- Turns a long rod whose far end locks a cable cover. A link from the switch drive moves it through 56°.
- Datum: the rod's axis. The rod's end is 12 round with two flats 9.5 apart.
- The link's pin, 6 mm, is pressed in 50 from the axis, on a line parallel to the flats.
- The link runs 0.25 behind this part. A slot in the sheet above gives room to 62 on either side of the axis.
- Load: friction, taken as 50 N at the pin. A pull on the locked cover passes through the rod's axis and does not turn it.
- Indoor air, -25 to 40 °C.
- 3,000 a year.

This is a light flat lever, so it is laser cut from 3 mm S355, tumbled and zinc plated. Only the 6 mm pin hole is reamed, because the pin is a press fit.

The bore repeats the rod's end with 0.1 mm to spare: 12.1 mm round, 9.6 mm across flats. The torque is 50 N × 50 mm = 2.5 N m, which the flats carry without trouble at this thickness.

The hub is 27 mm across, which leaves about 7 mm of metal round the bore. From there the arm tapers from 26 to 14 mm and ends in a 7 mm radius round the pin. Its tip thus reaches 57 mm from the axis and swings 5 mm clear of the slot's end.

CAD program (build123d, mm):

```python
"""Lock crank. It turns the lock finger over the cover's tongue as the earth opens."""

import math
from build123d import *

CUT = Mode.SUBTRACT
HOLE_GAP = 0.1
NOSE_D = 12
NOSE_FLATS = 9.5
LOCK_CRANK_R = 50
LOCK_ARM_T = 3


def outline(corners):
    """A sketch through corners (a, b) or (a, b, radius)."""
    points, runs = [Vector(*c[:2]) for c in corners], []
    for k, corner in enumerate(corners):
        here = points[k]
        if len(corner) < 3 or not corner[2]:
            runs.append([here])
            continue
        back, on = (points[k - 1] - here).normalized(), (points[(k + 1) % len(points)] - here).normalized()
        half, radius = math.acos(back.dot(on)) / 2, corner[2]
        reach = radius / math.tan(half)
        runs.append([here + back * reach, here + (back + on).normalized() * (radius / math.sin(half) - radius), here + on * reach])
    with BuildSketch(mode=Mode.PRIVATE) as sketch:
        with BuildLine():
            for run, after in zip(runs, runs[1:] + runs[:1]):
                if len(run) == 3:
                    ThreePointArc(*run)
                Line(run[-1], after[0])
        make_face()
    return sketch.sketch


def flatted(d, flats):
    """A round with two flats along x."""
    with BuildSketch(mode=Mode.PRIVATE) as sketch:
        Circle(d / 2)
        Rectangle(d + 2, flats, mode=Mode.INTERSECT)
    return sketch.sketch


def holes(d, spots):
    """Round holes in the open sketch."""
    with Locations(*spots):
        Circle(d / 2, mode=CUT)


with BuildPart() as part:
    with BuildSketch():
        add(outline([(0, -13), (LOCK_CRANK_R, -7), (LOCK_CRANK_R, 7), (0, 13)]))
        with Locations((LOCK_CRANK_R, 0)):
            Circle(7)
        Circle(13.5)
        add(flatted(NOSE_D + HOLE_GAP, NOSE_FLATS + HOLE_GAP), mode=CUT)
        holes(6, [(LOCK_CRANK_R, 0)])
    extrude(amount=LOCK_ARM_T)

result = part.part
```
